This part covers the front of the hand's back on a pneumatic therapy glove and ties five finger actuators to the hand. Take the middle finger's root as datum, x toward the thumb and y toward the fingertips. The other roots lie at (23.7, -6.5) for the index, (-27.5, -5.5) ring, (-60, -16) little and (58.5, -27) thumb. The digits point 4, 0, 10 and 8 degrees away from the thumb side (middle, index, ring, little), and the thumb 27.5 degrees toward it. A clip sits 23 mm ahead of each root. Its foot, 8 mm long and 19 wide, lies 1 mm off the digit's line toward the thumb side. Its two studs, 9 mm apart across the digit and centred on that line, pass the cloth inside the 5.2 mm posts of a plate underneath. Strips 26 mm wide, 32 on the thumb, lie evenly under the feet and carry on forward in one piece with the panel; a rear cloth is sewn on about 1 mm ahead of the roots. Each digit pulls with up to 19 N along its line. The part must follow both sides of the hand; 20,000 a year are needed.

The panel has to pass 19 N along each digit without stretching, yet wrap a hand. I use 1.5 mm knit-faced neoprene lined with woven polyester, its warp along the fingers. The thumb lies at least 27.5 degrees off that warp, where a weave gives by shear. So a 6 mm woven polyester tape must be sewn along each side of the thumb's strip, from the rear seam to the strip's end; 6.5 mm is free there beside the clip's foot. Across a clip's two holes, 15 mm of a 26 mm strip is left, so the pull there is 1.3 N per mm of width.

A steel-rule die cuts the panel, its five strips and all their holes in one stroke, so the clips' spacing does not depend on a sewer. The model shows only the strips' stubs; the die must be made to the whole blank. The holes are 5.5 mm for the 5.2 mm posts. The strips' stubs run 6 mm past the clips' middles, so each clip stands wholly on flat cloth.

Webs of cloth reach forward between thumb and index and between middle and ring finger. Between ring and little finger the cloth ends level with the stubs. The strips of index and middle finger touch at their stubs and part only about 46 mm ahead of the middle finger's root. At both sides of the hand the cloth turns down 70 degrees round an 8 mm radius. The thumb's side also folds down 45 degrees, so that its actuator faces the way the thumb bends.

The model, in FreeCAD:

```python
"""Back panel, folded as it is worn. Its strips are cut in one with it, but only their stubs are drawn."""

import math
import FreeCAD as App
import Part
from FreeCAD import Vector

CLOTH = 1.5
FINGER_HALF, THUMB_HALF = 13, 16
DIGITS = {  # x, y, splay, half
    "thumb": (58.5, -27, -27.5, THUMB_HALF),
    "index": (23.7, -6.5, 0, FINGER_HALF),
    "middle": (0, 0, 4, FINGER_HALF),
    "ring": (-27.5, -5.5, 10, FINGER_HALF),
    "little": (-60, -16, 8, FINGER_HALF),
}
PITCH = 23
AHEAD = 6
STRIP_X = 1  # a strip lies evenly under its clips' feet, which leaves 3.5 on each side for the overlock seam
# A bend: x and y of its middle in the pattern, the way to its far side, degrees downward, inner radius
THUMB_FOLD, RING_FOLD = (42, 0, -9, 45, 8), (-12.5, 0, 180, 5, 20)
SKIRT_ANGLE, SKIRT_RADIUS, SKIRT = 70, 8, 18  # the cloth turns down round both edges of the hand
STUD_SPAN = 9
HOLE_D = 5.5


def shift(x, y, z=0):
    return App.Placement(Vector(x, y, z), App.Rotation())


def turn(axis, angle):
    return App.Placement(Vector(0, 0, 0), App.Rotation(axis, angle))


def allowance(angle, radius):
    return math.radians(angle) * (radius + CLOTH / 2)


def bend_line(bend):
    x, y, heading, angle, radius = bend
    return shift(x, y) * turn(Vector(0, 0, 1), heading)


def rolled(bend, share=1):
    """Where the pattern lies after that share of a bend."""
    angle, radius = bend[3:]
    half, middle, line = allowance(angle, radius) / 2, radius + CLOTH, bend_line(bend)
    return (line * shift(-half, 0, -middle) * turn(Vector(0, 1, 0), angle * share)
            * shift(half - 2 * half * share, 0, middle) * line.inverse())


def outline(corners, holes):
    """The flat cloth, its upper face at z = 0."""
    points = [Vector(x, y, 0) for x, y, radius in corners]
    starts, ends, arcs = [], [], []
    for i, (x, y, radius) in enumerate(corners):
        p = points[i]
        if not radius:
            starts.append(p)
            ends.append(p)
            arcs.append(None)
            continue
        back = (points[i - 1] - p).normalize()
        ahead = (points[(i + 1) % len(points)] - p).normalize()
        half = back.getAngle(ahead) / 2
        inward = (back + ahead).normalize()
        start = p + back * (radius / math.tan(half))
        end = p + ahead * (radius / math.tan(half))
        top = p + inward * (radius / math.sin(half) - radius)
        starts.append(start)
        ends.append(end)
        arcs.append(Part.Arc(start, top, end).toShape())
    edges = []
    for i, arc in enumerate(arcs):
        edges.append(Part.LineSegment(ends[i - 1], starts[i]).toShape())
        if arc:
            edges.append(arc)
    cloth = Part.Face(Part.Wire(edges)).extrude(Vector(0, 0, -CLOTH))
    return cloth.cut([Part.makeCylinder(HOLE_D / 2, 3 * CLOTH, Vector(x, y, -2 * CLOTH)) for x, y in holes])


def side_of(cloth, bend, way):
    border = bend_line(bend) * shift(way * allowance(*bend[3:]) / 2, 0)
    half_space = Part.makeBox(300, 600, 20, Vector(0 if way > 0 else -300, -300, -10))
    return cloth.common(half_space.transformed(border.toMatrix()))


def ends_across(corners, line):
    """Where the outline crosses a line along a bend."""
    to_line = line.inverse()
    points = [to_line.multVec(Vector(x, y, 0)) for x, y, radius in corners]
    crossings = [p.y + (q.y - p.y) * p.x / (p.x - q.x)
                 for p, q in zip(points, points[1:] + points[:1]) if p.x * q.x < 0]
    return min(crossings), max(crossings)


def bend_zone(corners, bend):
    """The cloth within a bend, through its sections along the bend."""
    angle, radius = bend[3:]
    steps = max(4, round(angle / 5))
    shares = [k / steps for k in range(steps + 1)]
    lines = [bend_line(bend) * shift((share - 0.5) * allowance(angle, radius), 0) for share in shares]
    ends = [ends_across(corners, line) for line in lines]
    low, high = ends[0]
    # An end square to the bend is planar: the loft runs past it and is trimmed there
    low_square = all(abs(a - low) < 1e-6 for a, b in ends)
    high_square = all(abs(b - high) < 1e-6 for a, b in ends)

    sections = []
    for share, line, (a, b) in zip(shares, lines, ends):
        if low_square:
            a -= 5
        if high_square:
            b += 5
        place = rolled(bend, share) * line
        points = [place.multVec(Vector(0, y, z)) for y, z in ((a, 0), (b, 0), (b, -CLOTH), (a, -CLOTH))]
        sections.append(Part.makePolygon(points + points[:1]))
    zone = Part.makeLoft(sections, True, False)

    matrix = bend_line(bend).toMatrix()
    if low_square:
        zone = zone.cut(Part.makeBox(100, 20, 100, Vector(-50, low - 20, -50)).transformed(matrix))
    if high_square:
        zone = zone.cut(Part.makeBox(100, 20, 100, Vector(-50, high, -50)).transformed(matrix))
    return zone


def root(name):
    x, y, splay, half = DIGITS[name]
    return shift(x, y) * turn(Vector(0, 0, 1), splay)


def spot(name, x, y, radius=None):
    """A point of the hand's pattern, measured from a digit's root."""
    p = root(name).multVec(Vector(x, y, 0))
    return (p.x, p.y) if radius is None else (p.x, p.y, radius)


def edge(name, side):
    """A strip's edge, from its actuator's axis: side 1 is toward the thumb."""
    return STRIP_X + side * DIGITS[name][3]


def skirt(name, side):
    half = allowance(SKIRT_ANGLE, SKIRT_RADIUS) / 2
    x, y = spot(name, edge(name, side) + side * (0.5 + half), 0)
    return (x, y, DIGITS[name][2] + 90 - 90 * side, SKIRT_ANGLE, SKIRT_RADIUS)


# Rows of bends, each from the flat middle outward
HAND_WINGS = ([THUMB_FOLD, skirt("thumb", 1)], [RING_FOLD, skirt("little", -1)])
LITTLE_HEM, THUMB_HEM = edge("little", -1) - SKIRT, edge("thumb", 1) + SKIRT
STUDS = (-STUD_SPAN / 2, STUD_SPAN / 2)
SEAM = [spot("little", LITTLE_HEM, 1, 0), spot("little", 16, 1, 0), spot("ring", 0, 1, 0), spot("middle", 0, 1, 0), spot("index", 0, 2, 0),
        spot("thumb", -10, 1, 0), spot("thumb", THUMB_HEM, 1, 0)]
WEBS = {"thumb": (0, 52), "index": (46, 0), "middle": (0, 46), "ring": (46, 0), "little": (0, 0)}  # how far a web reaches forward on a digit's thumb side and on its other


def strip_root(name):
    """Where a digit's strip leaves the hand, with the webs that reach forward beside it."""
    right, left = ([spot(name, edge(name, side) + 0.4 * side, y, r) for y, r in ((PITCH + AHEAD, 0), (web, 1)) if y]
                   for side, web in zip((1, -1), WEBS[name]))
    return [*right[::-1], *left]


corners = [*SEAM, spot("thumb", THUMB_HEM, PITCH, 4)]
for name in DIGITS:
    corners.extend(strip_root(name))
corners.append(spot("little", LITTLE_HEM, PITCH, 4))
holes = [spot(name, x, PITCH) for name in DIGITS for x in STUDS]

middle = blank = outline(corners, holes)
for wing in HAND_WINGS:
    middle = side_of(middle, wing[0], -1)
pieces = []
for wing in HAND_WINGS:
    at, rest = App.Placement(), blank
    for bend, after in zip(wing, [*wing[1:], None]):
        pieces.append(bend_zone(corners, bend).transformed(at.toMatrix()))
        at, rest = at * rolled(bend), side_of(rest, bend, 1)
        flat = side_of(rest, after, -1) if after else rest
        pieces.append(flat.transformed(at.toMatrix()))

result = middle.fuse(pieces).removeSplitter()
Part.show(result)
```
